- The large spur gear at the waist of a robot arm. It takes the motor pinion's torque into a hollow reducer.
- Datum z = 0: end face of the reducer's input shaft, 136 outside, 84 bore, with six M6 threads on a 120 circle.
- Pinion: module 3, 22 teeth, 150 mm from the wheel's axis, teeth from z = −4 to 26. Ratio wanted: 3.5 to 3.6.
- A ball bearing 100 × 125 × 13 centres the wheel's far end, from z = 31 to 44. Its inner ring turns with the wheel.
- A fixed cable sleeve of 80 outside passes through the middle.
- Torque 67 N m rated, 175 N m peak, reversing; 820 rpm; in grease.
- 300 a year.

A centre distance of 150 with 22 teeth of module 3 leaves 78 for the wheel, a ratio of 3.55. Peak tooth force is 175 / 0.117 = 1.5 kN. The teeth are 28 wide, 1 mm inside the pinion's at each end, so small errors in height don't shorten the contact.

The blank is turned from 16MnCr5, drilled, hobbed and case-hardened for wear under reversing load. Only the pilot and the bearing seat are ground afterwards.

A recess of 136, 3 deep, centres the wheel over the input shaft. Six M6 screws hold it. At 12 kN each and a friction of 0.1 they carry 6 × 12,000 × 0.1 × 0.06 = 432 N m, so no key is needed. Their heads are sunk 7 mm.

On the other side a 106 collar forms the bearing's shoulder, just inside the screw heads, and a 100 seat takes the inner ring with a press fit. The 84 bore clears the sleeve by 2 mm all round.

The model, in CadQuery:

```python
"""J1 wheel. Here z = 0 is the face round the recess, 3 below the brief's datum: the input shaft's end face lies at z = 3, on the recess's floor."""

import math
import cadquery as cq

LEAD_IN = 0.5
PRESS = 0.01
CLEARANCE = {3: 3.4, 4: 4.5, 5: 5.5, 6: 6.6, 8: 9, 10: 11, 12: 13.5, 16: 17.5, 20: 22}
HEAD_SEAT = {4: 8, 5: 10, 6: 11, 8: 15, 10: 18, 12: 20, 16: 26, 20: 40}
B6820_BORE, B6820_WIDTH = 100, 13
J1_REDUCER_BORE = 136
J1_WHEEL_MODULE, J1_WHEEL_TEETH = 3, 78
BACKLASH = 0.05  # modules, off each gear's teeth
SLEEVE_D = 80
J1_WHEEL_LOW = 282
J1_WHEEL_W = 28
J1_BEARING_AT = 316


def polar(r, angle):
    return r * math.cos(math.radians(angle)), r * math.sin(math.radians(angle))


def tip_r(module, teeth):
    return module * (teeth + 2) / 2


def tooth_gap(module, teeth, backlash):
    """One gap of a 20 degree involute gear, about +X."""
    pitch, angle = module * teeth / 2, math.radians(20)
    base, root, top = pitch * math.cos(angle), pitch - 1.25 * module, pitch + 1.1 * module

    def involute(r):
        a = math.acos(min(base / r, 1))
        return math.tan(a) - a

    def half(r):
        return math.degrees((math.pi / 2 + backlash) / teeth + involute(r) - involute(pitch))

    low = root + 0.3 * module
    flank = [polar(r, half(r)) for r in (low + (top - low) * k / 4 for k in range(5))]
    foot = polar(root, half(low) - math.degrees(0.2 * module / root))
    other = [(x, -y) for x, y in reversed(flank)]
    return (
        cq.Workplane("XY")
        .moveTo(foot[0], -foot[1])
        .lineTo(*foot)
        .lineTo(*flank[0])
        .spline(flank[1:], includeCurrent=True)
        .lineTo(top + module, 0)
        .lineTo(*other[0])
        .spline(other[1:], includeCurrent=True)
        .close()
    )


def hob(module, teeth, start, end):
    """The gaps between spur teeth, one of the teeth on +X."""
    gap = tooth_gap(module, teeth, BACKLASH).extrude(end - start + 0.2).translate((0, 0, start - 0.1)).val()
    return (
        cq.Workplane("XY")
        .polarArray(0, 180 / teeth, 360, teeth)
        .eachpoint(lambda loc: gap.moved(loc))
    )


WHEEL_PILOT = 3
J1_WHEEL_BORE = SLEEVE_D + 4
J1_HUB = J1_BEARING_AT - J1_WHEEL_LOW
J1_WHEEL_TIP = tip_r(J1_WHEEL_MODULE, J1_WHEEL_TEETH)
BEARING_SEAT = (B6820_BORE + PRESS) / 2
J1_WHEEL_PROFILE = [
    (J1_WHEEL_BORE / 2, WHEEL_PILOT),
    (J1_REDUCER_BORE / 2, WHEEL_PILOT),
    (J1_REDUCER_BORE / 2, 0),
    (J1_WHEEL_TIP, 0),
    (J1_WHEEL_TIP, J1_WHEEL_W),
    (53, J1_WHEEL_W),
    (53, J1_HUB),
    (BEARING_SEAT, J1_HUB),
    (BEARING_SEAT, J1_HUB + B6820_WIDTH),
    (J1_WHEEL_BORE / 2, J1_HUB + B6820_WIDTH),
]
INSIDE_CORNERS = [
    (round(r, 3), round(z, 3))
    for r, z in ((J1_REDUCER_BORE / 2, WHEEL_PILOT), (53, J1_WHEEL_W), (BEARING_SEAT, J1_HUB))
]
SCREW_CIRCLE, SCREW_COUNT, SCREW_SIZE = 120, 6, 6

# the turned blank, with a chamfer on each outside corner
blank = (
    cq.Workplane("XZ")
    .polyline(J1_WHEEL_PROFILE)
    .close()
    .revolve(360, (0, 0, 0), (0, 1, 0))
    .edges("%CIRCLE")
    .filter(lambda e: (round(e.radius(), 3), round(e.Center().z, 3)) not in INSIDE_CORNERS)
    .chamfer(LEAD_IN)
)

# wheel screws
drilled = (
    blank.copyWorkplane(cq.Workplane("XY", origin=(0, 0, J1_WHEEL_W)))
    .polarArray(SCREW_CIRCLE / 2, 180 / SCREW_COUNT, 360, SCREW_COUNT)
    .cboreHole(CLEARANCE[SCREW_SIZE], HEAD_SEAT[SCREW_SIZE], 7)
)

result = drilled.cut(hob(J1_WHEEL_MODULE, J1_WHEEL_TEETH, 0, J1_WHEEL_W))
```
